The fixed bottom section of a telescopic mast has an open lattice on the face towards its camera rails, and a dark cover is to close that face off from the ropes and moving sections behind. Measure from the face's centre line and the foot of its posts. The lattice is flat and 566 mm wide. Its screws enter M5 threads in the posts 275.4 mm either side, at heights of 40, 830 and 1,620 mm, and can be made longer. An M3 thread waits in the crossing of the upper braces, at 1,996 mm. A thick head band begins at 2,351 mm, and a foot ring lies at 0. On the left post, seen from the rails, sits a slack-rope switch at 2,170 mm; its roller swings towards the cover's edge when the rope gives way, and must stay free to. The cover carries no load but must not rattle while the robot drives. We build 100 masts a year.

A large sheet with no load should be light and flat, so I take 5052 aluminium, 1.9 mm thick, laser-cut and powder-coated dark. It weighs between 6 and 7 kg.

It is as wide as the lattice, 566 mm, and runs from 4 mm above the foot ring to 2 mm below the head band, so neither has to come off to fit it. The upper left corner, seen from the rails, is left open, 95 × 250 mm, so that the switch's roller swings free.

Six 5.5 mm holes match the lattice's own screws. The same 16 mm screws then hold lattice and liner together, and the posts need no further threads. Above the top row, 729 mm of sheet would be free to drum against the braces. One M3 screw at the crossing, about midway up that stretch, ties its middle down.

With screws alone the liner would rattle: they hold the two 790 mm stretches between the screw rows only at their corners, and the free top corner is some 450 mm from the M3 screw. So double-sided acrylic foam tape, 1 mm thick and 10 mm wide, bonds the sheet to the degreased lattice, along the three cross bands and along the braces wherever the sheet covers them. One brace runs up behind the free corner, so the tape holds that too. Elsewhere the nearest things behind the sheet are the posts, almost 5 mm off. The tape stops 50 mm short of every screw, so that the sheet is drawn down onto the metal there and the lattice's joints stay tight. Two of the M5 screws, set loosely, line the sheet up before it is pressed on.

CAD program (build123d, mm):

```python
"""Liner."""

import math
from build123d import *

SHEET = 1.9
CLEAR = {3: 3.4, 4: 4.5, 5: 5.5, 6: 6.6, 8: 9, 10: 11}
SIDES = (-1, 1)
OUTER_R = 318
NEST = 48
POST_LEN = 2426
NODES = (40, 830, 1620)
NODE_H = 40
BAND_H = 75
EDGE = 7.5


def radius(level):
    return OUTER_R - NEST * level


def half_face(level):
    return radius(level) * math.cos(math.radians(30))


def holes(d, points):
    with Locations(*points):
        Circle(d / 2, mode=Mode.SUBTRACT)


def outline(points, mode=Mode.ADD):
    area = sum(a[0] * b[1] - a[1] * b[0] for a, b in zip(points, [*points[1:], points[0]]))
    Polygon(*(points if area > 0 else points[::-1]), align=None, mode=mode)


LINER_SCREW_Z = round((NODES[-1] + NODE_H / 2 + POST_LEN - BAND_H) / 2)

half, top = half_face(0) + EDGE, POST_LEN - BAND_H - 2
with BuildPart() as p:
    with BuildSketch():
        outline([(-half, 4), (half, 4), (half, top), (95 - half, top), (95 - half, top - 250), (-half, top - 250)])
        holes(CLEAR[5], [(s * half_face(0), z) for s in SIDES for z in NODES])
        holes(CLEAR[3], [(0, LINER_SCREW_Z)])
    extrude(amount=SHEET)  # the face at z = 0 is taped to the lattice

result = p.part
```
